Design the post of a welding table clamp. It stands in a foot and carries a block that slides up and down and grips by cocking. Zero is the top of the foot; x runs along the clamp's reach.

- Foot: round bore 24.5 mm from -40.5 to -12; oblong throat 25.4 × 11.1 mm up to -8; seat 28.05 × 11.1 mm with R3 corners up to 0.
- A set screw at -6 mm comes in along y. Its 8 mm tip ends 1.5 mm short of the axis.
- Block: passage 28.2 mm wide along x. Its upper gripping line rises to 317 mm.
- A crossing arm lies against the back face, 5.5 mm behind the axis. A 4 mm nylon tip presses on the middle of the front.
- Load: 5,500 N upward, 189 mm out along x and 11 mm to the back.
- Dry surroundings; the surface must hold by friction.
- Quantity: 3,000 a year.

The load bends the post with 5,500 × 0.189 = 1,040 N m. I use a drawn profile 28 × 11 mm with a 9 mm web in 42CrMo4, tempered to 44 HRC for a yield of about 1,340 MPa. Its modulus of 1,290 mm³ gives 805 MPa, and about 910 at the corner with the side offset.

Sawing one constant section leaves only the ends to turn. The lower end becomes a tang of 24.53 mm, a press fit, reaching down to -38 mm. Here the modulus falls to 940 mm³ and the main bending alone makes 1,100 MPa. I estimate a peak of 1,300, so there is almost no reserve. An R25 blend instead of a step keeps the peak down.

The screw's recess is 8.2 mm wide and 3 mm deep in the middle of the web, where the main bending stress is low. The rail ends at 335.5 mm, 18 mm above the highest grip. Zinc flake protects it without putting in hydrogen.

The part in CadQuery (millimetres):

```python
"""Upright."""

from math import cos, radians, sin, tan
import cadquery as cq

RAIL_W, RAIL_T, RAIL_R = 28, 11, 3
WEB_W, LEDGE_W = 12, 17.5
WEB_T, LEDGE_T, STEP_ANGLE = 9, 10, 50
SPIGOT_L = 28.5
COLLAR_H = 12
EDGE = 0.5
BORE_D = 24.5
FOOT_H = SPIGOT_L + COLLAR_H
GRUB_Z = SPIGOT_L + COLLAR_H / 2
HEIGHT = 376
UPRIGHT_L, TOP_CHAMFER = HEIGHT - FOOT_H, 1
TANG_D, TANG_L, TANG_LEAD = BORE_D + 0.03, 38, 1
BLEND_Z, BLEND_R, BLEND_ARC = -12.5, 25, 25  # one arc from the tang out to the full rail
SPOT_D, SPOT_Y = 8.2, 3 - WEB_T / 2  # recess for the foot screw's tip
SPOT_Z = GRUB_Z - FOOT_H


def rail(length):
    base = cq.Workplane("XY", origin=(0, 0, -TANG_L))
    body = base.rect(RAIL_W, RAIL_T).extrude(length).edges("|Z").fillet(RAIL_R)
    for width, thickness in ((LEDGE_W, LEDGE_T), (WEB_W, WEB_T)):
        mouth = width + (RAIL_T - thickness) / tan(radians(STEP_ANGLE))
        groove = (
            cq.Workplane("XY", origin=(0, 0, -TANG_L))
            .polyline([(-width / 2, thickness / 2), (width / 2, thickness / 2),
                       (mouth / 2, RAIL_T / 2), (-mouth / 2, RAIL_T / 2)])
            .close()
            .extrude(length)
        )
        body = body.cut(groove).cut(groove.rotate((0, 0, 0), (0, 0, 1), 180))
    return body


def tang_profile():
    """Radius and height: lead-in, tang, and the blend that runs out inside the foot's seat."""
    r = TANG_D / 2

    def blend(angle):
        a = radians(angle)
        return r + BLEND_R * (1 - cos(a)), BLEND_Z + BLEND_R * sin(a)

    return (
        cq.Workplane("XZ")
        .moveTo(r - EDGE, -TANG_L)
        .lineTo(r, TANG_LEAD - TANG_L)
        .lineTo(r, BLEND_Z)
        .threePointArc(blend(BLEND_ARC / 2), blend(BLEND_ARC))
    )


tang = (
    tang_profile()
    .lineTo(RAIL_W, 0)
    .lineTo(RAIL_W, -TANG_L)
    .close()
    .revolve(360, (0, 0, 0), (0, 1, 0))
)
top_r = RAIL_W / 2 - TOP_CHAMFER
top = (
    cq.Workplane("XZ")
    .moveTo(top_r, UPRIGHT_L)
    .lineTo(top_r + RAIL_R, UPRIGHT_L - RAIL_R)
    .lineTo(top_r + RAIL_R, UPRIGHT_L)
    .close()
    .revolve(360, (0, 0, 0), (0, 1, 0))
)
spot = cq.Workplane("XZ", origin=(0, SPOT_Y, SPOT_Z)).circle(SPOT_D / 2).extrude(RAIL_T)

result = rail(TANG_L + UPRIGHT_L).cut(tang).cut(top).cut(spot)
```
